- Front end of a servo motor: holds front bearing and shaft seal, and bolts to a gearbox.
- Datum: mounting face and shaft axis; x sideways, y up, z rearward.
- Gearbox: pilot 50 h7, 3 high; four 5.5 holes on a 70 circle at 45 degrees, M5 screws fitted from behind.
- Seal 14 x 24 x 6, inner face at 3.8.
- Bearing 32 x 9 from 6.5, with a 0.2 shim before it and a 1.2 circlip behind.
- Housing: joint at 26, bore 54, 60 square; M3 threads at (±26.5, ±16), screwed from the front. Stator from 30.5.
- Inside: wiring board 49.4 across from 21.6, insulator 50.4 across behind it, and the slack of four 1.1 leads in front; an M3 earth screw.
- Power socket on top, centre at 11.7: neck 13 x 12.6, M3 screws at (x, z) = (11.8, 16) and (-11.8, 7.4).
- 257 N radial at the bearing, 50 N axial, 5 N m.
- IP65; 20,000 a year.

With this many pockets and 20,000 a year, I die-cast it in A380 and machine only the faces, seats and holes. It parts at the back of the 6 mm flange, and the outer walls lean by 0.55 degrees.

The bearing sits in a boss 37.4 mm across, with 2.7 mm of wall round the seat. The ring-shaped room about the boss is 5 to 6 mm wide and takes the leads' slack. The boss also carries a pad for the earth thread.

Behind the joint, a 53.96 mm spigot centres the housing and ends 1 mm short of the stator. Its groove, 52.5 mm across, squeezes a 1 mm O-ring by a quarter. The M3 screws lie outside that ring, so their holes need no seal. Their heads sink into notches 3.8 mm deep, below the mounting face.

The corners are relieved behind the flange for the M5 screws. The fillet at the root of each relief is only 0.8 mm, and ends 0.2 mm short of the 8.5 mm screw head. A 1.5 mm fillet would run 0.5 mm under the head, which would then ride up by about 0.09 mm on its inner side. Four cored holes, about 20 mm deep, thin the heavy corners beside the spigot. The socket's threads are blind.

The model, in FreeCAD:

```python
"""Front bracket."""

import math
import FreeCAD as App
import Part
from FreeCAD import Vector

SIDE = 60
HALF = SIDE / 2
RELIEF, RELIEF_R = 19.5, 5  # the long corner reliefs, from the centre planes
EDGE_R = 1.2
DRAFT, CORE_DRAFT = 0.55, 1.5  # the outer walls behind the flange lean by DRAFT
TIE_SPOTS = [(a * 26.5, b * 16) for a in (1, -1) for b in (1, -1)]  # the M3 screws into the housing
M3_CLEAR = 3.4
FLANGE_T, FLANGE_ROUND, FLANGE_ROOT_R = 6, 80, 0.8  # the reliefs' root fillet ends 0.2 short of the M5 screw heads
PILOT_D, PILOT_H, PILOT_CHAMFER = 50, 3, 0.7
MOUNT_PCD, MOUNT_HOLE = 70, 5.5
BRACKET_L = 26
NOTCH_W, NOTCH_DEEP = 6.4, 3.8
CAST_STOCK = 0.5
SEAL_OD = 24
SEAL_W = 6
SEAL_AT = -2.2
SEAL_STOP_D = 22.8
FRONT_BEARING, FRONT_BEARING_AT = (15, 20.4, 32, 9), 6.5  # 6002: bore, inner ring, outside, width
BEARING_SHIM = (31.8, 26, 0.2)  # on the seat's floor: its grade leaves the outer ring 0.05 of end play at most under the circlip
BORE_CLIP_T, BORE_CLIP_GROOVE = 1.2, 33.7  # DIN 472
BOSS_D, BOSS_END_AT = 37.4, 18
ROOM_D, ROOM_FLOOR_AT = 49.9, 1.5
SPIGOT_BORE, SPIGOT_BORE_AT = 50.7, 20.5  # clears the insulator and the wiring board
SPIGOT_L, SPIGOT_PLAY = 3.5, 0.04  # ends 1 short of the stack
SPIGOT_GROOVE_D, SPIGOT_GROOVE_W, SPIGOT_GROOVE_AT = 52.5, 1.4, 26.9  # for an O-ring 52 x 1
EARTH_R, EARTH_ANGLE, EARTH_PAD_D, EARTH_DEEP = 21.3, -15, 6.2, 6.5  # between two of the wiring board's pins
CORNER_SPOTS = [(a * 16.1, b * 25.9) for a in (1, -1) for b in (1, -1)]  # keep the casting's corners thin
CORNER_HOLE, CORNER_DEEP = 4.4, 20.4
STATOR_SEAT_D = 54
POWER_AT = 11.7
POST_X, POST_Y = 4.3, 11.8
FIXING_SPOTS = [(POST_X, POST_Y), (-POST_X, -POST_Y)]
FIXING_DEEP = 5.8
NECK, NECK_R = (13, 12.6), 1.6  # the part of a socket that enters the roof
WINDOW = (NECK[0] + 0.4, NECK[1] + 0.4)


def polar(r, angle):
    return (r * math.cos(math.radians(angle)), r * math.sin(math.radians(angle)))


def slope(length, angle=DRAFT):
    return length * math.tan(math.radians(angle))


def turned(points):
    """A turned piece, from (diameter, z) points."""
    outline = [Vector(d / 2, 0, z) for d, z in points]
    section = Part.Face(Part.makePolygon(outline + outline[:1]))
    return section.revolve(Vector(0, 0, 0), Vector(0, 0, 1), 360)


def rounded_rectangle(length, width, radius, centre=Vector(0, 0, 0)):
    """The outline of a rectangle with round corners, parallel to XY."""
    x, y = length / 2 - radius, width / 2 - radius
    arcs = [Part.makeCircle(radius, centre + Vector(a, b, 0), Vector(0, 0, 1), start, start + 90)
            for a, b, start in ((x, y, 0), (-x, y, 90), (-x, -y, 180), (x, -y, 270))]
    edges = []
    for i, arc in enumerate(arcs):
        edges += [Part.makeLine(arcs[i - 1].valueAt(arcs[i - 1].LastParameter), arc.valueAt(arc.FirstParameter)), arc]
    return Part.Wire(edges)


def slot(length, radius, centre):
    """The outline of a slot along x, parallel to XY; length: between the centres of its ends."""
    x = length / 2
    a, b = centre + Vector(-x, -radius, 0), centre + Vector(x, -radius, 0)
    c, d = centre + Vector(x, radius, 0), centre + Vector(-x, radius, 0)
    return Part.Wire([
        Part.LineSegment(a, b).toShape(),
        Part.Arc(b, centre + Vector(x + radius, 0, 0), c).toShape(),
        Part.LineSegment(c, d).toShape(),
        Part.Arc(d, centre + Vector(-x - radius, 0, 0), a).toShape(),
    ])


def drafted_block(length, width, height, angle):
    """A block from z = 0 up, centred on the z axis, whose four walls lean inward."""
    x, y, lean = length / 2, width / 2, slope(height, angle)
    block = Part.makeWedge(-x, 0, -y, lean - y, lean - x, x, height, y, y - lean, x - lean)
    block.rotate(Vector(0, 0, 0), Vector(1, 0, 0), 90)
    return block


def corner_cuts(side, high, radius, z, inset=0.0):
    """The outlines of what is cut from the four corners of the square frame, from (side, high) outward."""
    return [rounded_rectangle(HALF - 2 * inset, HALF - 2 * inset, radius - inset, Vector(a * (side + HALF / 2), b * (high + HALF / 2), z))
            for a in (1, -1) for b in (1, -1)]


def drilled(d, deep):
    """A blind hole with its drill point, from z = 0 down."""
    return turned([(0, 0), (d, 0), (d, -deep), (0, -deep - 0.18 * d)])


def tapped(d, pitch, deep):
    """A blind tapped hole from z = 0 down: the thread at its major diameter, the drill two pitches deeper."""
    thread = Part.makeCylinder(d / 2, deep, Vector(0, 0, -deep))
    return thread.fuse(drilled(round(d - pitch, 2), deep + 2 * pitch)).removeSplitter()


def roof(z):
    """The bracket's flat top, with its origin at z and its own x along the shaft."""
    return App.Placement(Vector(0, HALF, z), App.Rotation(Vector(0, 0, 1), Vector(1, 0, 0), Vector(0, 1, 0)))


def bracket_casting():
    """The front bracket as die-cast, parted at the back of the flange."""
    s = CAST_STOCK
    relief = []
    relief_h = BRACKET_L + 1 - FLANGE_T
    back = RELIEF - slope(relief_h)
    for top, root in zip(corner_cuts(back, back, RELIEF_R, BRACKET_L + 1), corner_cuts(back, back, RELIEF_R, FLANGE_T, slope(relief_h))):
        column = Part.makeLoft([top, root], True, True)
        relief.append(column.makeFillet(FLANGE_ROOT_R, [e for e in column.Edges if abs(e.CenterOfMass.z - FLANGE_T) < 0.01]))

    casting = drafted_block(SIDE, SIDE + s, BRACKET_L + s - FLANGE_T, DRAFT)
    casting.translate(Vector(0, s / 2, FLANGE_T))
    casting = casting.cut(relief).removeSplitter()
    rims = [e for e in casting.Edges if e.BoundBox.ZLength > BRACKET_L / 2 and max(abs(e.CenterOfMass.x), abs(e.CenterOfMass.y)) > HALF - 1]
    casting = casting.makeFillet(EDGE_R * 0.75, rims)

    flange_h = FLANGE_T + s
    flange = drafted_block(SIDE, SIDE + s, flange_h, CORE_DRAFT / 2)
    flange.rotate(Vector(0, 0, 0), Vector(1, 0, 0), 180)
    flange.translate(Vector(0, s / 2, FLANGE_T))
    flange = flange.common(Part.makeCone(FLANGE_ROUND / 2 - slope(flange_h, CORE_DRAFT / 2), FLANGE_ROUND / 2, flange_h, Vector(0, 0, -s)))
    casting = casting.fuse(flange)
    pilot_r = PILOT_D / 2 + s + 0.1
    casting = casting.fuse(Part.makeCone(pilot_r - slope(PILOT_H, CORE_DRAFT), pilot_r, PILOT_H, Vector(0, 0, -s - PILOT_H)))
    spigot_r = STATOR_SEAT_D / 2 + s + 0.1
    casting = casting.fuse(Part.makeCone(spigot_r, spigot_r - slope(SPIGOT_L, CORE_DRAFT), SPIGOT_L, Vector(0, 0, BRACKET_L + s)))
    casting = casting.removeSplitter()

    # the room for leads and coil ends, and the bearing boss that stands in it
    room_h = BRACKET_L + SPIGOT_L + s - ROOM_FLOOR_AT
    casting = casting.cut(Part.makeCone(ROOM_D / 2 - slope(room_h, CORE_DRAFT), ROOM_D / 2, room_h, Vector(0, 0, ROOM_FLOOR_AT)))
    boss_h = BOSS_END_AT + s - ROOM_FLOOR_AT
    casting = casting.fuse(Part.makeCone(BOSS_D / 2 + slope(boss_h, CORE_DRAFT), BOSS_D / 2, boss_h, Vector(0, 0, ROOM_FLOOR_AT))).removeSplitter()
    casting = casting.makeFillet(1.5, [e for e in casting.Edges if isinstance(e.Curve, Part.Circle) and abs(e.CenterOfMass.z - ROOM_FLOOR_AT) < 0.01])
    earth_pad = drafted_block(8.4, EARTH_PAD_D + 2 * slope(boss_h, CORE_DRAFT), boss_h, CORE_DRAFT)
    earth_pad.translate(Vector(EARTH_R + 0.2, 0, ROOM_FLOOR_AT))
    earth_pad.rotate(Vector(0, 0, 0), Vector(0, 0, 1), EARTH_ANGLE)
    casting = casting.fuse(earth_pad).removeSplitter()
    seat, seal = FRONT_BEARING[2] - 2 * s, SEAL_STOP_D - s
    floor = SEAL_AT + SEAL_W + 1.2
    casting = casting.cut(turned([(0, -PILOT_H - s), (SEAL_OD - s, -PILOT_H - s), (seal, floor), (SEAL_OD + 2.4, floor), (SEAL_OD + 2.8, floor - 2), (seat - 1, floor - 2), (seat - 0.8, floor),
                                  (seat, BOSS_END_AT + s), (0, BOSS_END_AT + s)]))

    # notches for the screw heads, and cored corners
    notch_r, notch_h = (NOTCH_W + 0.3) / 2, NOTCH_DEEP + s
    for x, y in TIE_SPOTS:
        notch_x = x + math.copysign(NOTCH_W / 2, x)
        casting = casting.cut(Part.makeLoft([slot(NOTCH_W, notch_r, Vector(notch_x, y, -s)),
                                             slot(NOTCH_W, notch_r - slope(notch_h, 2 * CORE_DRAFT), Vector(notch_x, y, NOTCH_DEEP))], True, True))
    for x, y in CORNER_SPOTS:
        casting = casting.cut(Part.makeCone(CORNER_HOLE / 2 - slope(CORNER_DEEP, 1.5 * CORE_DRAFT), CORNER_HOLE / 2, CORNER_DEEP, Vector(x, y, BRACKET_L + s - CORNER_DEEP)))
    for x, y in TIE_SPOTS:
        casting = casting.cut(Part.makeCone(M3_CLEAR / 2 - 0.7, M3_CLEAR / 2 - 0.25, BRACKET_L + s - NOTCH_DEEP, Vector(x, y, NOTCH_DEEP)))
    return casting


BRACKET_FRONT = [(PILOT_D - 2 * PILOT_CHAMFER, -PILOT_H), (PILOT_D - 0.01, PILOT_CHAMFER - PILOT_H), (PILOT_D - 0.01, 0)]
BRACKET_SEAL_BORE = [(SEAL_OD + 1.8, -PILOT_H), (SEAL_OD, 0.9 - PILOT_H), (SEAL_OD, SEAL_AT + SEAL_W), (SEAL_STOP_D, SEAL_AT + SEAL_W)]
CLIP_AT = FRONT_BEARING_AT + FRONT_BEARING[3]
SEAT_FLOOR_AT = FRONT_BEARING_AT - BEARING_SHIM[2]
CLIP_GROOVE_AT, CLIP_GROOVE_END_AT = CLIP_AT - 0.1, CLIP_AT + BORE_CLIP_T  # the circlip bears on its groove's rear flank
EARTH_SPOT = polar(EARTH_R, EARTH_ANGLE)
SPIGOT_D, SPIGOT_END_AT = STATOR_SEAT_D - SPIGOT_PLAY, BRACKET_L + SPIGOT_L
BRACKET_ROOM_BORE = [(SPIGOT_BORE, SPIGOT_END_AT), (SPIGOT_BORE, SPIGOT_BORE_AT), (ROOM_D - 0.8, SPIGOT_BORE_AT - 1), (ROOM_D - 0.8, BOSS_END_AT)]

seat, groove_end, far = FRONT_BEARING[2], SPIGOT_GROOVE_AT + SPIGOT_GROOVE_W, FLANGE_ROUND + 4
bracket = bracket_casting()
# mounting face, pilot and the bores for seal and bearing
bracket = bracket.cut(turned([(0, -PILOT_H - 1), (far, -PILOT_H - 1), (far, 0), *BRACKET_FRONT[::-1], *BRACKET_SEAL_BORE,
                              (SEAL_STOP_D, FRONT_BEARING_AT - 1.5), (0, FRONT_BEARING_AT - 1.5)]))
bracket = bracket.cut(turned([(0, SEAT_FLOOR_AT), (seat, SEAT_FLOOR_AT), (seat, CLIP_GROOVE_AT), (BORE_CLIP_GROOVE, CLIP_GROOVE_AT), (BORE_CLIP_GROOVE, CLIP_GROOVE_END_AT),
                              (seat, CLIP_GROOVE_END_AT), (seat, BOSS_END_AT - 0.4), (seat + 0.8, BOSS_END_AT), *BRACKET_ROOM_BORE[::-1], (0, SPIGOT_END_AT)]))
# joint face and spigot with its O-ring groove
bracket = bracket.cut(turned([(0, SPIGOT_END_AT), (SPIGOT_D - 0.8, SPIGOT_END_AT), (SPIGOT_D, SPIGOT_END_AT - 0.4), (SPIGOT_D, groove_end), (SPIGOT_GROOVE_D, groove_end), (SPIGOT_GROOVE_D, SPIGOT_GROOVE_AT),
                              (SPIGOT_D, SPIGOT_GROOVE_AT), (SPIGOT_D, BRACKET_L), (far, BRACKET_L), (far, SPIGOT_END_AT + 1), (0, SPIGOT_END_AT + 1)]))
bracket = bracket.cut(Part.makeBox(2 * SIDE, HALF, 2 * SIDE, Vector(-SIDE, HALF, -SIDE)))
window = Part.Face(rounded_rectangle(*WINDOW, NECK_R)).extrude(Vector(0, 0, -8))
bracket = bracket.cut(window.transformed(roof(POWER_AT).toMatrix()))
for x, y in FIXING_SPOTS:
    spot = roof(POWER_AT) * App.Placement(Vector(x, y, 0), App.Rotation())
    bracket = bracket.cut(tapped(3, 0.5, FIXING_DEEP).transformed(spot.toMatrix()))
bracket = bracket.cut(tapped(3, 0.5, EARTH_DEEP).translated(Vector(*EARTH_SPOT, BOSS_END_AT)))
for angle in (45, 135, 225, 315):
    spot = Vector(*polar(MOUNT_PCD / 2, angle), 0)
    bracket = bracket.cut(Part.makeCylinder(MOUNT_HOLE / 2, FLANGE_T + 1.5, spot))
    bracket = bracket.cut(Part.makeCone(MOUNT_HOLE / 2 + 0.4, MOUNT_HOLE / 2, 0.4, spot))
for x, y in TIE_SPOTS:
    bracket = bracket.cut(Part.makeCylinder(M3_CLEAR / 2, BRACKET_L, Vector(x, y, 0)))

result = bracket
Part.show(result)
```
